Test clips need something to bite on: a small metal post, eighteen to a robot, 540 a year. Zero is the top face of the nylon strip that carries it.
- The strip is 2 mm thick here, with a 2 mm hole that has a 0.3 mm lead-in.
- A 1 mm circuit board lies directly under it, with a plated hole of 1.8 mm. The post is soldered there with tin-bismuth, which melts at 138 °C, to spare the nylon.
- Neighbouring posts stand 6.75 mm away on centres, and two clips on neighbours must not touch.

Clips pull and twist the post by hand, and a finger may press down with 20 N. The strip's ends are unsupported and the robot is light, so keep the mass down.

Turned from 6061 bar, eighteen posts weigh about 4 g; in brass they would weigh over 12 g. Aluminium does not take this solder, so each post gets 5 µm of nickel and 3 µm of tin.

The head is 4.4 mm across and 4.8 mm high, enough for a clip's jaws. It leaves 2.35 mm between neighbours. Its underside rests on the strip, so a finger's 20 N goes into the nylon and not into the solder.

Below it a knurled shank of 2.08 mm is pressed into the 2 mm hole and resists twisting. A short cone at its end starts it straight. The tail narrows to 1.6 mm, which leaves 0.1 mm all round in the board's hole for solder, and reaches 0.7 mm beyond the board for the fillet. Edges that a finger or the board meets are broken by 0.2 mm.

The model, in build123d:

```python
"""Terminal post. Takes a test clip. Its knurled shank is pressed into the strip, and its tail soldered into the board."""

from build123d import *

LEAD, EDGE = 0.3, 0.2  # lead-in chamfers and broken edges
POST_D = 4.4
POST_H = 4.8
STRIP_ROOF = 2
TAIL_D = 1.6
TAIL_L = 3.7
SHANK_D, SHANK_TIGHT = 2, 0.08  # a post's knurled seat in the strip
UP = (Align.CENTER, Align.CENTER, Align.MIN)


def round_bar(d, z0, z1, at=(0, 0), mode=Mode.ADD):
    with Locations((*at, (z0 + z1) / 2)):
        Cylinder(d / 2, abs(z1 - z0), mode=mode)


def rims(part, d, *heights):
    """The circular edges of that diameter at those heights."""
    return [e for e in part.edges().filter_by(GeomType.CIRCLE) if abs(2 * e.radius - d) < 1e-4 and any(abs(e.arc_center.Z - z) < 1e-4 for z in heights)]


shank = SHANK_D + SHANK_TIGHT
with BuildPart() as post:
    round_bar(POST_D, 0, POST_H)
    round_bar(shank, LEAD - STRIP_ROOF, 0)
    with Locations((0, 0, -STRIP_ROOF)):
        Cone(TAIL_D / 2, shank / 2, LEAD, align=UP)
    round_bar(TAIL_D, -TAIL_L, -STRIP_ROOF)
    chamfer(rims(post, POST_D, POST_H) + rims(post, TAIL_D, -TAIL_L), EDGE)

result = post.part
```
